Needed: the moving contact of one breaker pole, 10 A continuous at 600 V DC, switched a few times a year.

Datum, mm: its 2 mm pivot pin, contacts closed, X towards the fixed contact, Y along the arm with the contact end negative, Z across the pole.

- The fixed tip is silver-tin oxide. Its face is at X 4, centred on Y -22, 4 high and 5 across. The arm must meet it well within that width.
- The arc has to run off past the arm's end, towards -Y.
- A spring of 3.4 outside and 2.4 inside diameter presses at X -2, Y -9.5. Contact force is an estimated 3.8 N.
- To open, a lug on the carrier pushes the edge at X 2, Y -8.5 to -4.5, through 18.5 degrees. On a short circuit a trip lever also strikes that edge.
- A 1.5 mm² copper braid joins the -Z face near Y -4.
- Neighbours on the pin leave 1.85 across.

Build rate is 600,000 a year.

The arm is both conductor and lever, and a flat blank can be both. It is stamped from 1.5 mm copper ETP, which fits the 1.85 mm space, and plated with 5 µm of silver. With a silver-tin oxide tip opposite and few operations a year, that saves a second tip.

The shank is 4 mm wide, so 6 mm² carries the 10 A. Contact force bends it by 3.8 x 12.5 = 47.5 N mm at the spring, or 47.5 / (1.5 x 4² / 6) = 12 MPa, low for copper.

The bore is finished to 2.03 mm after blanking. Over 1.5 mm of thickness, 0.03 mm of play lets the contact wander 0.03 / 1.5 x 22 = 0.44 mm sideways, well within the tip, which reaches 2.5 mm from its middle.

The contact face bulges to X 4 with rounded corners. Beyond it the arm runs on as a horn for the arc, ending about 4.5 mm past the face's middle. A lug 1.6 mm wide on the other edge enters the spring and keeps it in place.

The model, in build123d:

```python
"""Contact arm."""

from contextlib import contextmanager
from math import cos, radians, sin
from build123d import *

def turned(point, angle, origin=(0, 0)):
    """A corner turned about zero and then moved to origin."""
    x, y, *radius = point
    c, s = cos(radians(angle)), sin(radians(angle))
    return (origin[0] + x * c - y * s, origin[1] + x * s + y * c, *radius)


ARM_T, ARM_HALF, ARM_SPRING_Y = 1.5, 2, -9.5
ARM_BORE = 2.03  # reamed, which keeps the arm's end within 1 mm of the tip's middle
ARM = [(3, 3, 2.8), (-3, 3, 2.8), (-3, -2, 2), (-ARM_HALF, -4, 2), (-ARM_HALF, ARM_SPRING_Y + 0.8), (-3.6, ARM_SPRING_Y + 0.8, 0.6),
       (-3.6, ARM_SPRING_Y - 0.8, 0.6), (-ARM_HALF, ARM_SPRING_Y - 0.8), (-ARM_HALF, -18, 2), (0, -22, 2), (-1, -25.5, 0.8), (1.2, -26.8, 0.8),
       (4, -23.5, 2), (4, -20.5, 2), (ARM_HALF, -18, 2), (ARM_HALF, -4, 2), (3, -2, 2)]


@contextmanager
def prism(start, end, draft=0, mode=Mode.ADD):
    """Extrudes what is sketched inside the block from Z = start to Z = end, narrowing by draft."""
    with BuildSketch(mode=Mode.PRIVATE) as sketch:
        yield
    root = Plane((0, 0, start), z_dir=(0, 0, end - start))
    solids = extrude(Pos(Z=start) * sketch.sketch, abs(end - start), dir=root.z_dir, mode=Mode.PRIVATE).solids()
    if draft:
        solids = [solid.draft(solid.faces().filter_by(Plane.XY, reverse=True), root, draft) for solid in solids]
    add(solids, mode=mode)


def outline(corners, angle=0, origin=(0, 0)):
    corners = [turned(corner, angle, origin) for corner in corners]
    with BuildSketch(mode=Mode.PRIVATE) as shape:
        Polygon([corner[:2] for corner in corners], align=None)
        for x, y, radius in (corner for corner in corners if len(corner) == 3):
            fillet(shape.vertices().sort_by_distance((x, y, 0))[0], radius)
    face = shape.face()
    add(face if face.normal_at().Z > 0 else -face)


with BuildPart() as arm:
    with prism(-ARM_T / 2, ARM_T / 2):
        outline(ARM)
        Circle(ARM_BORE / 2, mode=Mode.SUBTRACT)

result = arm.part
```
